Close the underside of a drone's hull against light rain, and carry the downward sensors. Datum: hull centre at its lower rim, x forward, z up.

- Rim corners, x/half-width: 126/30, 84/60, 30/60, 20/54, −98/54, −133/30, rounded 8, 14, 12, 6, 14 and 12 in turn, all 0.35 inside. Leave 1 mm for foam.
- Hull posts for 2.2 mm screws end at z −10: (64, ±48), (−62, ±44), (−116, ±9).
- A camera bracket bears at z −15, on M3 screws at (76, ±36), with 7.6 mm round feet. It pulls down with 14 N in a 3 g landing, at x 91.
- Sensor board: screws at (−64, ±20); its sensors stand 9 mm high.
- Openings: cameras 10 mm at (−70, ±34), range eyes 8 mm at (−70, ±5.5), lamps 18 mm at (−45, ±26), beacon 13 mm at (−45, 0), cable boot 8 mm at (94, 22).
- The space inside must breathe, through a mesh, near (−14, 25).

A shallow tray does all of this in one piece: PC-ABS, injection moulded with a straight pull, walls 1.8 mm. Its rim follows the hull and stops 1 mm short, so the screws squeeze the foam by a set amount.

The floor lies at z −15, where the bracket bears. Six wells rise from it to the hull's posts and sink the screw heads 3.5 mm. Two 7 mm posts take heat-set M3 inserts for the bracket; the 14 N acts 15 mm ahead of them and pries on the feet's rear edges, 3.8 mm behind the screws. That makes 14 × 19 / 3.8 = 70 N, or 35 N on each insert, which is light for inserts that hold some hundreds.

The board's posts end 9 mm above the outer face, so the sensors finish level with it. The sensor and lamp openings have 0.2 mm of play, and their surrounds are dished 0.5 mm.

Thirty 1.8 mm holes at 3 mm pitch form the vent, small enough for a mesh stuck inside to cover the field. A shallow outlined panel with a nail notch lies beside it.

The model, in build123d:

```python
"""Belly cover; z = 0 lies 20 mm above the hull's lower rim."""

import math
from build123d import *

ADD = Mode.ADD
CUT = Mode.SUBTRACT
SIDES = (1, -1)
DRAFT = math.tan(math.radians(1))
FINE_DRAFT = math.tan(math.radians(0.6))  # ribs, posts and bores
WALL = 1.8  # covers
SMALL_POST, SMALL_PILOT, SMALL_CLEAR = 4.4, 1.75, 2.5  # for ST2.2 screws
INSERT_D = 4
GASKET_GAP = 1
NOSE_X, HULL_Y, WAIST_Y = 126, 60, 54
HULL = [(NOSE_X, 30, 8), (84, HULL_Y, 14), (30, HULL_Y, 12), (20, WAIST_Y, 6), (-98, WAIST_Y, 14), (-133, 30, 12)]
RIM_Z = -20
BELLY_Z = -35
BELLY_FLAT = [(106, 27, 8), (78, 53, 14), (30, 53, 12), (20, 48, 6), (-94, 48, 14), (-123, 27, 12)]
BELLY_SCREWS = [(x, s * y) for x, y in ((64, 48), (-62, 44), (-116, 9)) for s in SIDES]
BELLY_SEAT_Z = -30
BELLY_LAMP_X, BELLY_EYE_X, BELLY_EYE_Y = -45, -70, 34
BELLY_VENT, VENT_PITCH, VENT_HOLE = (-14, 25), 3, 1.8
BELLY_HATCH, HATCH, VENT_FIELD, SURROUND, SURROUND_DEPTH = (-12, -6), (22, 16), (12, 35), 5, 0.5
BOOT_AT = (94, 22)
BOOT_HOLE = 8
LAMP_Y = 26
LENS_D = 18
BEACON_D = 13
EYE_D = 10
EYE_H = 9
RANGE_D, RANGE_PITCH, WINDOW_PLAY = 8, 11, 0.2
BELLY_BOARD_X = -58
BELLY_BOARD_HOLES = [(-6, 20), (-6, -20)]
REAR_BOLTS = [(76, s * 36) for s in SIDES]


def both_sides(half):
    """A whole outline from its left half."""
    return [*half, *[(x, -y, r) for x, y, r in reversed(half)]]


def oblong(length, width, radius=0, x=0, y=0):
    return [(x + u * length / 2, y + v * width / 2, radius) for u, v in ((1, 1), (-1, 1), (-1, -1), (1, -1))]


def neighbours(corners):
    """Each corner with its radius, and the directions of the sides that come and go."""
    points = [Vector(*c[:2]) for c in corners]
    for k, p in enumerate(points):
        yield p, (*corners[k], 0)[2], (p - points[k - 1]).normalized(), (points[(k + 1) % len(points)] - p).normalized()


def inset(corners, by):
    """An anticlockwise outline moved inward."""
    moved = []
    for p, r, a, b in neighbours(corners):
        q = p + Vector(-a.Y - b.Y, a.X + b.X) * (by / (1 + a.dot(b)))
        moved.append((q.X, q.Y, r and max(r - math.copysign(1, a.cross(b).Z) * by, 0.4)))
    return moved


def outline(corners, plane=Plane.XY):
    """The sketch of a polygon whose corners each have their own radius."""
    arcs = []
    for p, r, a, b in neighbours(corners):
        half = math.radians(a.get_angle(b)) / 2
        arcs.append([p - a * r * math.tan(half), p + (b - a).normalized() * r * (1 / math.cos(half) - 1), p + b * r * math.tan(half)] if r else [p])
    edges = []
    for arc, following in zip(arcs, arcs[1:] + arcs[:1]):
        if len(arc) == 3:
            edges.append(Edge.make_three_point_arc(*arc))
        edges.append(Edge.make_line(arc[-1], following[0]))
    return plane * Face(Wire(edges))


def lofted(sections, mode=ADD, plane=Plane.XY):
    """A straight loft through (height, outline) pairs."""
    return loft([outline(corners, plane.offset(h)) for h, corners in sections], ruled=True, mode=mode)


def drafted(corners, start, end, mode=ADD, plane=Plane.XY, slope=DRAFT):
    """An outline extruded from start to end, narrowing by the draft."""
    return lofted([(start, corners), (end, inset(corners, slope * abs(end - start)))], mode, plane)


def rounds(places, d, start, end, plane=Plane.XY, slope=0):
    """Round pins of diameter d at start, which widen by slope toward end."""
    length, way = abs(end - start), plane.z_dir * math.copysign(1, end - start)
    seats = [Plane(plane.from_local_coords((x, y, start)), plane.x_dir * 0.8 + plane.y_dir * 0.6, way) for x, y in places]
    return [Solid.make_cone(d / 2, d / 2 + slope * length, length, s) if slope else Solid.make_cylinder(d / 2, length, s) for s in seats]


def posts(places, d, tip, root, plane=Plane.XY, slope=FINE_DRAFT):
    add(rounds(places, d, tip, root, plane, slope))


def holes(places, d, start, end, plane=Plane.XY, slope=0):
    add(rounds(places, d, start, end, plane, slope), mode=CUT)


def screw_posts(places, tip, root, d=SMALL_POST, pilot=SMALL_PILOT, depth=6):
    """Bosses with pilot holes for thread-forming screws."""
    posts(places, d, tip, root)
    holes(places, pilot, tip, tip + math.copysign(depth, root - tip))


def about(centre, places):
    return [(centre[0] + x, centre[1] + y) for x, y in places]


def pair(x, y):
    return [(x, y), (x, -y)]


def belly_body(wall=0, mode=ADD):
    """The belly's outside, or the room that lies a wall inside it."""
    rim = inset(both_sides(HULL), DRAFT * abs(RIM_Z) + wall)
    flat = inset(both_sides(BELLY_FLAT), wall / 2)
    return lofted([(RIM_Z - GASKET_GAP + wall, rim), (RIM_Z - 3 + wall / 2, inset(rim, 0.15)), (BELLY_Z + 2.5 + wall * 0.8, inset(flat, -3 + wall / 4)), (BELLY_Z + wall, flat)], mode)


def screw_wells(places, face_z, seat_z):
    """Sunk seats for the heads of a cover's screws."""
    way = math.copysign(1, seat_z - face_z)
    posts(places, 7.4, seat_z, face_z + way * 1.2)
    holes(places, 4.8, seat_z - way * 1.5, face_z - way, slope=DRAFT)
    holes(places, SMALL_CLEAR, seat_z, face_z)


floor = BELLY_Z + WALL
with BuildPart() as belly:
    belly_body()
    belly_body(WALL, CUT)
    screw_wells(BELLY_SCREWS, BELLY_Z, BELLY_SEAT_Z)
    screw_posts(about((BELLY_BOARD_X, 0), BELLY_BOARD_HOLES), BELLY_Z + EYE_H, floor - 0.5)
    posts(REAR_BOLTS, 2 * INSERT_D - 1, BELLY_Z + 7, floor - 0.5)
    holes(REAR_BOLTS, INSERT_D, BELLY_Z, BELLY_Z + 5.5)
    for places, d in ((pair(BELLY_LAMP_X, LAMP_Y), LENS_D), ([(BELLY_LAMP_X, 0)], BEACON_D), (pair(BELLY_EYE_X, BELLY_EYE_Y), EYE_D), (pair(BELLY_EYE_X, RANGE_PITCH / 2), RANGE_D)):
        holes(places, d + WINDOW_PLAY, BELLY_Z, floor)
        if d > RANGE_D:  # dished surrounds
            holes(places, d + 2, BELLY_Z + SURROUND_DEPTH, BELLY_Z - 0.1, slope=(SURROUND - 2) / 2 / SURROUND_DEPTH)
    oval = oblong(RANGE_D + SURROUND, RANGE_PITCH + RANGE_D + SURROUND, 6, BELLY_EYE_X)
    for field in (oval, oblong(*VENT_FIELD, 4, *BELLY_VENT), inset(oblong(*HATCH, 3, *BELLY_HATCH), -3)):
        drafted(field, BELLY_Z, BELLY_Z + SURROUND_DEPTH, CUT, slope=0.6)
    holes([BOOT_AT], BOOT_HOLE, BELLY_Z, floor)
    holes(about(BELLY_VENT, [(i * VENT_PITCH, (j + i % 2 / 2 + 0.25) * VENT_PITCH) for i in (-1, 0, 1) for j in range(-5, 5)]), VENT_HOLE, BELLY_Z, floor)
    drafted(oblong(*HATCH, 3, *BELLY_HATCH), BELLY_Z + SURROUND_DEPTH, BELLY_Z, slope=0.6)
    holes([(BELLY_HATCH[0] - HATCH[0] / 2, BELLY_HATCH[1])], 5, BELLY_Z + SURROUND_DEPTH, BELLY_Z - 0.1, slope=0.6)

result = belly.part
```
